Each instrument has two of these, on opposite sides of a cuvette, to bring a pulse of up to 3,000 V and 333 A to its metal plates. Datum: centre of the pocket's floor; x outward, z up.
- The cuvette slides in from above. Its flank is at x 6.25, and the plate there is 10 mm wide, z 1.5 to 21.5.
- The contact reaches the cuvette through a window in the pocket's wall, open below. The window narrows from 10.4 wide at z −2 to 8.0 at its roof, z 21.3, where it spans x 6.3 to 8.9. Below z 19 the room outside the wall is free.
- It mounts under a Ø8 post at x 18 that ends at z 0 and has an M3 thread.
- The lead is a 4.8 × 0.5 mm push-on receptacle, coming from outside.
- Press on the plate with 1.5 to 4 N, and let the cuvette in without catching.
- 600 a year.

A single leaf can be spring, conductor and plug. I take 0.5 mm phosphor bronze, which springs well and already has the thickness the receptacle wants. It is laser cut, formed over a mandrel and nickel plated.

The leaf is 7 mm wide, so it clears the 8.0 mm top of the window. From the screw it runs inward under the post, turns up and leans toward the cuvette, with its crest 16 mm up, well within the plate. Above the crest it leans back 15 degrees as a lead-in. Bends have a 1 mm inside radius, twice the thickness.

Free, the crest stands 0.8 mm inside the cuvette's flank. The leg is 17.2 mm long and 3.7 mm of root bends with it: 110,000 × 0.073 / (16.5² × (17.2/3 + 3.7)) = 3.1 N/mm, so it presses with about 2.5 N. The stress is 2.5 × 16.5 / 0.29 = 140 MPa, low for spring bronze.

The outer end narrows to a 4.8 mm tab with a 1.4 mm detent hole, so the receptacle locks.

The model, in CadQuery:

```python
"""Cuvette contact. Drawn free: the cuvette spreads it by CONTACT_PRESS, on a lead-in of 15 degrees.
The origin is on the screw's axis at the post's end, CONTACT_X outward from the centre of the pocket's floor; x outward, z up."""

import cadquery as cq

BRONZE_T = 0.5
BRONZE_R = 1
M3_CLEAR = 3.4
SIDES = (-1, 1)
WALL = 2
POCKET = 12.65
CUVETTE = 12.5
CONTACT_W = 7
CONTACT_X = 18
CONTACT_RISE = 16
CONTACT_PRESS = 0.8
CONTACT_LEAD = (1.3, 4.8)
TAB_W, TAB_FROM, TAB_TO, TAB_DETENT, TAB_HOLE = 4.8, 6, 14, 10.5, 1.4  # push-on tab 4.8 x 0.5, IEC 61210, from the leaf's screw


def left_of(points, thickness):
    """The line that runs at a distance of thickness to the left of a line, with sharp corners."""
    line = [cq.Vector(x, y, 0) for x, y in points]
    normals = [cq.Vector(a.y - b.y, b.x - a.x, 0).normalized() for a, b in zip(line, line[1:])]
    shifted = [
        p + (m + n) * (thickness / (1 + m.dot(n)))
        for p, m, n in zip(line, normals[:1] + normals, normals + normals[-1:])
    ]
    return [(p.x, p.y) for p in shifted]


CREST = (CUVETTE / 2 - CONTACT_PRESS - 0.1 - CONTACT_X, CONTACT_RISE)


def tab_waste():
    """What is cut from a leaf that runs along x: the screw's hole, and the flanks and detent of its push-on tab."""
    return (
        cq.Workplane("XY")
        .pushPoints([((TAB_FROM + TAB_TO) / 2, side * TAB_W) for side in SIDES])
        .rect(TAB_TO - TAB_FROM, TAB_W)
        .pushPoints([(0, 0)])
        .circle(M3_CLEAR / 2)
        .pushPoints([(TAB_DETENT, 0)])
        .circle(TAB_HOLE / 2)
        .extrude(BRONZE_T, both=True)
    )


knee = POCKET / 2 + 2 * WALL - CONTACT_X
outer = [(CREST[0] + CONTACT_LEAD[0], CREST[1] + CONTACT_LEAD[1]), CREST, (knee, -BRONZE_T), (TAB_TO, -BRONZE_T)]
inner = left_of(outer, BRONZE_T)

contact = cq.Workplane("XZ").polyline(outer + inner[::-1]).close().extrude(CONTACT_W / 2, both=True)

# bends
for line, radius in ((outer, BRONZE_R + BRONZE_T), (inner, BRONZE_R)):
    for x, z in line[1:-1]:
        contact = contact.edges(cq.selectors.NearestToPointSelector((x, 0, z))).fillet(radius)

contact = contact.cut(tab_waste())

result = contact
```
